- A gripper hangs from two extruded beams that stand on edge across flat bars. This part keeps a beam from leaning over on its bar.
- Datum: the corner where the beam's side meets the bar's top. The beam is 90 mm high, with T-slots for M8 nuts 22.5 and 67.5 mm up.
- The bar is 60 mm wide, with two M8 threads 35 mm out from the beam and 19 mm either side of the bar's middle.
- When the robot swings at 20 m/s², the joint takes a tipping moment of up to 28 N m, either way.
- Nothing may stand out beyond the bar's width.
- Two a gripper, 800 a year; packing halls with splashes.

An angle of 6 mm S235 that bolts to both faces does it: laser-cut, bent once, drilled, tumbled and zinc-plated.

It is as wide as the bar, 60 mm, because the bend takes the moment: 28 N m on 60 × 6² / 6 = 360 mm³ is 78 MPa, well below the 235 at which this steel yields. With 3 mm sheet it would be 311, and the brace would stay bent.

A 4 mm brace, at 175 MPa, wouldn't bend for good, but it would crack in time. The moment reverses as the robot swings, and the tight bend raises the stress on its inside by 1.29, to 225 MPa each way; S235 endures only about 180 in reversed bending, and less with a rolled skin. In the 6 mm sheet, with bend radii of 6 and 12 mm, the inside of the bend sees 100.

The leg is 85 mm high and uses both T-slots, so the upper screw has a lever of 67.5 mm. The foot is 50 mm long, 15 mm past its two screws. All holes are 9 mm, which lets the fitter push the brace home into the corner before tightening. The leg's lower hole ends 6 mm from the bend, which would pull it out of round, so it is drilled after bending; the laser cuts the others. The bend's outer radius of 12 mm keeps the brace from riding on the corner itself.

The model, in FreeCAD:

```python
"""Beam brace."""

from math import sqrt

import FreeCAD as App
import Part
from FreeCAD import Vector

CLEAR = {3: 3.4, 4: 4.5, 5: 5.5, 6: 6.6, 8: 9, 10: 11, 12: 13.5, 16: 17.5, 20: 22, 24: 26}
BAR_W = 60
BRACE_OUT = 35


def angle(t, foot, leg, width, foot_holes, leg_holes):
    """A sheet with one square bend along y: the foot lies on z = 0 toward -x, the leg stands behind x = 0."""
    y0 = -width / 2

    def bend(r):
        """The quarter circle from the foot to the leg, about the bend's centre."""
        x, z, m = -2 * t, 2 * t, r / sqrt(2)
        return Part.Arc(Vector(x, y0, z - r), Vector(x + m, y0, z - m), Vector(x + r, y0, z)).toShape()

    outer, inner = bend(2 * t), bend(t)
    foot_end = Part.makePolygon([
        Vector(-2 * t, y0, t),
        Vector(-foot, y0, t),
        Vector(-foot, y0, 0),
        Vector(-2 * t, y0, 0),
    ])
    leg_end = Part.makePolygon([
        Vector(0, y0, 2 * t),
        Vector(0, y0, leg),
        Vector(-t, y0, leg),
        Vector(-t, y0, 2 * t),
    ])
    section = Part.Wire(foot_end.Edges + [outer] + leg_end.Edges + [inner])
    body = Part.Face(section).extrude(Vector(0, width, 0))

    drills = [Part.makeCylinder(d / 2, t + 2, Vector(-s, y, -1)) for d, s, y in foot_holes]
    drills += [Part.makeCylinder(d / 2, t + 2, Vector(-t - 1, y, s), Vector(1, 0, 0)) for d, s, y in leg_holes]
    return body.cut(drills)


result = angle(
    t=6,
    foot=50,
    leg=85,
    width=BAR_W,
    # diameter, distance from the corner, y
    foot_holes=[(CLEAR[8], BRACE_OUT, y) for y in (-19, 19)],
    leg_holes=[(CLEAR[8], z, 0) for z in (22.5, 67.5)],
)
Part.show(result)
```
